- Insulates each end face of a servo motor's stator from its coils and guides the wire during winding.
- Datum: end face of the stack, and the shaft axis.
- Stack: twelve teeth 5.6 mm wide, the first at 0°, slots from 24.3 to 33.4 mm from the axis with mouths 2.4 mm wide, bore 45.4 mm. Three 1.6 mm holes lie 35.2 mm out at 30°, 150° and 270°.
- Slot liners, 0.25 mm thick, stand 2.75 mm out of every slot and must not slide out.
- Coils: 50 turns of 0.7 mm wire per tooth, between 25.1 and 32.9 mm from the axis.
- After winding, a wedge 6 mm wide is pushed along each slot, behind its mouth. It stands 6 mm out of the stack at each end.
- At the rear end only, a wiring ring rests 10 mm above the stack. Its three lugs are 2.8 mm wide and 1.5 mm long, at 45°, 165° and 285°, about 33.7 mm out.
- The housing round it has a bore of at least 73 mm. At the rear, a shield narrows this to 70.4 mm from 5 mm above the stack. The rotor is 44.4 mm across.
- Around 140 °C beside the wire; 310 V drive.
- 40,000 a year, from one tool for both ends.

Because the peg holes are symmetric about the vertical, one moulding fits either end of the stack. The notches for the wiring ring's lugs simply stay empty in front.

A 3 mm plate follows the teeth and slots. On each tooth stands a head 1 mm high and 6.1 mm wide, which overhangs the 5.6 mm tooth by 0.25 mm a side. That covers the liners' ends and traps them, and its rounded corners lead the wire round. Lips that reach 7 mm above the stack hold the coils back from the rotor. An outer wall, 1 mm thick, reaches 10 mm above the stack, holds them off the housing and carries the wiring ring.

Glass-filled PA6 is stiff enough for the wire's tension. Its life at 140 °C still has to be tested. Pockets 2.8 mm deep under the teeth keep the plastic thin, so it doesn't sink, and pegs 2 mm long locate it.

The part in CadQuery (millimetres):

```python
"""Coil former. The insulator on each end of the stack; z = 0 lies on the laminations."""

import math
import cadquery as cq

LEAD_IN = 0.5
BLOCK_DRAFT = 1
STATOR_BORE = 45.4
SLOTS = 12
HALF_SLOT = math.radians(180 / SLOTS)
TOOTH_W = 5.6
SLOT_MOUTH = 2.4
SLOT_NECK = 23.6
SLOT_FROM = 24.3
SLOT_TO = 33.4
SLOT_R = 0.8
PEG_R = 35.2  # near the rim, so that the iron beside each hole is as wide as the tooth
PEG_D = 1.4
PEG_L = 2
LINER_T = 0.25
FORMER_D = (46, 72)
FORMER_T = 3
FORMER_MOUTH = 3.4
FORMER_HEAD = 1  # on each tooth: it stands over the liners' ends, holds them in place and leads the wire round
FORMER_POCKET = (8.4, 3.2, 2.8)
FORMER_H = 10
FORMER_WALL = (33.5, 34.5)
FORMER_LIP_H = 7
THIN_DRAFT = 0.5
COIL_R = (25.1, 32.2, 32.9)  # 50 turns of 0.63 mm wire, 0.7 over the enamel, on each tooth; they take 70 % of this room
RING_LUG = (2.8, 1.5)
RING_LUG_ANGLES = (45, 165, 285)


def polar(radius, angle):
    return radius * math.cos(math.radians(angle)), radius * math.sin(math.radians(angle))


PEG_PLACES = [polar(PEG_R, 30 + 120 * k) for k in range(3)]


def slot_half_width(x, lining=0):
    """Half the width of a stator slot at x along its middle line, inside a lining."""
    return x * math.tan(HALF_SLOT) - (TOOTH_W / 2 + lining) / math.cos(HALF_SLOT)


SHOE_SLOPE = (SLOT_FROM - SLOT_NECK) / (slot_half_width(SLOT_FROM) - SLOT_MOUTH / 2)


def shoe_back(y, lining=0):
    """The x of the back of a tooth's shoe at y across the slot, inside a lining."""
    return SLOT_NECK + (y - SLOT_MOUTH / 2) * SHOE_SLOPE + lining * math.hypot(1, SHOE_SLOPE)


def slot_corners(mouth=SLOT_MOUTH):
    """A slot that lies along x, from inside the bore round its floor and back."""
    side = [(STATOR_BORE / 2 - 1, mouth / 2), (shoe_back(mouth / 2), mouth / 2), (SLOT_FROM, slot_half_width(SLOT_FROM)), (SLOT_TO, slot_half_width(SLOT_TO))]
    return [(x, -y) for x, y in side] + side[::-1]


def stator_slots(height, mouth=SLOT_MOUTH):
    slot = cq.Workplane("XY").polyline(slot_corners(mouth)).close().extrude(height).edges("|Z and >X").fillet(SLOT_R)
    return cq.Workplane("XY").polarArray(0, 180 / SLOTS, 360, SLOTS).eachpoint(lambda loc: slot.val().moved(loc))


def former_pockets():
    """They core out the former's teeth from the side of the stack."""
    outline = cq.Sketch().rect(*FORMER_POCKET[:2]).vertices().fillet(LEAD_IN)
    pocket = cq.Workplane("XY").placeSketch(outline).extrude(FORMER_POCKET[2], taper=BLOCK_DRAFT)
    return (
        cq.Workplane("XY")
        .polarArray((SLOT_FROM + SLOT_TO) / 2, 0, 360, SLOTS)
        .eachpoint(lambda loc: pocket.val().moved(loc))
    )


def drafted_ring(inner, outer, bottom, top, draft):
    """A ring whose two walls both lean into it towards the top."""
    lean = (top - bottom) * math.tan(math.radians(draft))
    return (
        cq.Workplane("XZ")
        .polyline([(inner, bottom), (outer, bottom), (outer - lean, top), (inner + lean, top)])
        .close()
        .revolve(360, (0, 0), (0, 1))
    )


former = drafted_ring(FORMER_D[0] / 2, FORMER_D[1] / 2, 0, FORMER_T, BLOCK_DRAFT)
former = former.cut(stator_slots(FORMER_T, FORMER_MOUTH))
former = former.union(drafted_ring(*FORMER_WALL, FORMER_T, FORMER_H, THIN_DRAFT))

head = (
    cq.Workplane("XY", origin=(COIL_R[0] - LEAD_IN, 0, FORMER_T))
    .box(FORMER_WALL[0] - COIL_R[0] + 2 * LEAD_IN, TOOTH_W + 2 * LINER_T, FORMER_HEAD, centered=(False, True, False))
    .edges("|X and >Z")
    .fillet(FORMER_HEAD - LINER_T)
)
lip = (
    cq.Workplane("XY", origin=(COIL_R[0] - (FORMER_HEAD + LEAD_IN) / 2, 0, FORMER_T))
    .rect(FORMER_HEAD + LEAD_IN, TOOTH_W + 2 * LINER_T + 0.1)
    .extrude(FORMER_LIP_H - FORMER_T, taper=THIN_DRAFT)
)
tooth = head.union(lip)
former = former.union(
    cq.Workplane("XY").polarArray(0, 0, 360, SLOTS).eachpoint(lambda loc: tooth.val().moved(loc))
)
former = former.cut(former_pockets())

# notches for the wiring ring's lugs
notch_depth = RING_LUG[1] + 0.2
notch_lean = notch_depth * math.tan(math.radians(BLOCK_DRAFT))
notch = (
    cq.Workplane("XY", origin=(FORMER_WALL[0], 0, FORMER_H))
    .rect(RING_LUG[0] + 1, RING_LUG[0] + 0.2)
    .workplane(offset=-notch_depth)
    .rect(RING_LUG[0] + 1 - 2 * notch_lean, RING_LUG[0] + 0.2 - 2 * notch_lean)
    .loft(ruled=True)
)
for angle in RING_LUG_ANGLES:
    former = former.cut(notch.rotate((0, 0, 0), (0, 0, 1), angle))

peg = cq.Solid.makeCone(
    PEG_D / 2,
    PEG_D / 2 - PEG_L * math.tan(math.radians(BLOCK_DRAFT)),
    PEG_L,
    cq.Vector(0, 0, 0),
    cq.Vector(0, 0, -1),
)
former = former.union(cq.Workplane("XY").pushPoints(PEG_PLACES).eachpoint(lambda loc: peg.moved(loc)))

result = former
```
